- Carries the sheet-metal roof of a machine's hood, front to back; two are used side by side.
- Datum: centre line of the hood's front top rail, with y to the rear, and the rails' top face.
- It rests on two 40 mm wide rails, at y = 0 and 1,150 mm, and is welded to them.
- The roof's flat underside lies 45 mm above the rails. The roof is removable, and its M4 screws come from above at y = 70, 570 and 1,070 mm.
- A fitter may lean on the roof with 500 N, all of it on one of these parts at mid-span.
- Number needed: 300 a year.

The roof lies 45 mm above the rails, and a 45 x 45 x 2 mm S235 tube bridges that height directly, without brackets. Sawn to 1,190 mm, it ends flush with the outer edges of both rails, so each end has the full 40 mm to stand on and to be welded.

A fitter's 500 N at mid-span gives 500 x 1,150 / 4 = 144 N m. One screw hole lies almost there. With the hole taken out, the section modulus is about 4,200 mm³ and the stress 34 MPa, far below the yield of 235. The tube bends by 0.7 mm.

The roof must come off again, and a 2 mm wall is too thin for a lasting M4 thread. The top face has three 6.1 mm holes with a slight countersink for rivet nuts, whose heads stay flush under the sheet.

The model, in build123d:

```python
"""Roof bearer. Here y = 0 lies 770 behind the front rail's centre line, and z = 0 is the tube's mid-height, 22.5 above the rails' top face."""

from types import SimpleNamespace as Sizes
from build123d import *

RIGHT, LEFT, REAR, FORE, UP, DOWN = (Vector(v) for v in ((1, 0, 0), (-1, 0, 0), (0, 1, 0), (0, -1, 0), (0, 0, 1), (0, 0, -1)))
CUT = Mode.SUBTRACT
LEAD_IN = 0.5
RIVET_NUT = Sizes(hole=6.1, head=7.1, neck=3.7, long=8.7)  # countersunk M4, wherever a wall is too thin to tap
SMALL = 40
LIGHT_WALL = 2
BEARER = 45
TOP_RAIL_Y = (-770, 380)
ROOF_SCREW_Y = (-700, -200, 300)


def span(size):
    return (-size / 2, size / 2) if isinstance(size, (int, float)) else tuple(sorted(size))


def pegs(points, way, d, long, mode=Mode.ADD):
    """A cylinder from each point along way."""
    with Locations(*(Plane(p, z_dir=way).location for p in points)):
        Cylinder(d / 2, long, align=(Align.CENTER, Align.CENTER, Align.MIN), mode=mode)


def holes(points, way, d, deep):
    pegs(points, way, d, deep, CUT)


def lead_ins(points, way, d):
    with Locations(*(Plane(p, z_dir=way).location for p in points)):
        Cone(d / 2 + LEAD_IN, d / 2, LEAD_IN, align=(Align.CENTER, Align.CENTER, Align.MIN), mode=CUT)


def rivet_holes(points, way, wall):
    holes(points, way, RIVET_NUT.hole, wall)
    lead_ins(points, way, RIVET_NUT.hole)


def outline(*corners):
    """A sketch through corners (x, y) or (x, y, radius)."""
    points = [c[:2] for c in corners]
    area = sum(a[0] * b[1] - a[1] * b[0] for a, b in zip(points, points[1:] + points[:1]))
    with BuildSketch() as sketch:
        Polygon(*(points if area > 0 else points[::-1]), align=None)
        for x, y, r in (c for c in corners if len(c) == 3):
            fillet(sketch.vertices().sort_by_distance((x, y, 0))[0], r)
    return sketch.sketch


def oblong(x, y, r):
    (x0, x1), (y0, y1) = span(x), span(y)
    return outline((x0, y0, r), (x1, y0, r), (x1, y1, r), (x0, y1, r))


def prism(sketch, axis, limits, mode=Mode.ADD):
    """Extrudes a sketch between two limits: one in (y, z) along "x", in (x, z) along "y", in (x, y) along "z"."""
    low, high = span(limits)
    plane = {"x": Plane.YZ.offset(low), "y": Plane.XZ.offset(-high), "z": Plane.XY.offset(low)}[axis]
    extrude(plane * sketch, high - low, dir=plane.z_dir, mode=mode)


def tube(axis, a, b, wall, limits):
    """Welded steel box section."""
    prism(oblong(a, b, 1.5 * wall), axis, limits)
    prism(oblong(a - 2 * wall, b - 2 * wall, 0.5 * wall), axis, limits, CUT)


with BuildPart() as part:
    tube("y", BEARER, BEARER, LIGHT_WALL, (TOP_RAIL_Y[0] - SMALL / 2, TOP_RAIL_Y[1] + SMALL / 2))
    rivet_holes([(0, y, BEARER / 2) for y in ROOF_SCREW_Y], DOWN, LIGHT_WALL)

result = part.part
```
